An aluminium piston must not touch its hard-anodised cylinder. Two of these guide it, each in its own groove.
- Cylinder: 44.45 mm.
- Piston: 44 mm across the lands.
- Groove: 41.3 mm at the floor, 2 mm wide.
- It must go on over the lands by hand, without tools that scratch them.
- Motion: 18.8 mm strokes at about 27 mm/s in dry air, with light side load.
- It must not jam at any temperature from -30 to 150 °C.
- Sealing is done elsewhere, so air may pass it.
- Quantity: 800 a year.

PTFE runs dry against a hard coat and stands 150 °C, so I turn the ring from PTFE tube, part it off and slit it. The slit lets it spring over the 44 mm lands.

The slit also takes up heat. PTFE grows roughly 0.0001 per degree more than aluminium, so over 135 mm of circumference and 130 degrees the ring gains nearly 2 mm. A 3 mm gap stays open.

Outside it is 44.4 mm, 0.05 mm under the cylinder, and its bore is 41.35 mm, 0.05 mm over the groove's floor. The piston can then move only 0.05 mm off centre before the ring carries it, while its lands have 0.22 mm a side. The width of 1.9 mm leaves 0.1 mm in the groove.

The part in CadQuery (millimetres):

```python
"""Wear ring."""

import cadquery as cq

BORE = 44.45
PLAY = 0.1  # of the sliding and slip fits; the cylinder's bore is its size with the hard coat on, and the ring has no coat
WEAR_GROOVE_D, WEAR_GROOVE_W = 41.3, 2
WEAR_RING_D, WEAR_RING_BORE, WEAR_RING_W = BORE - PLAY / 2, WEAR_GROOVE_D + PLAY / 2, WEAR_GROOVE_W - PLAY
WEAR_RING_GAP = 3  # the PTFE grows 2 mm round the piston at 150 C

ring = cq.Workplane("XY").circle(WEAR_RING_D / 2).circle(WEAR_RING_BORE / 2).extrude(WEAR_RING_W)
gap = (
    cq.Workplane("XY")
    .center(WEAR_RING_D / 2, 0)
    .rect(WEAR_RING_D / 4, WEAR_RING_GAP)
    .extrude(WEAR_RING_W)
)

result = ring.cut(gap)
```
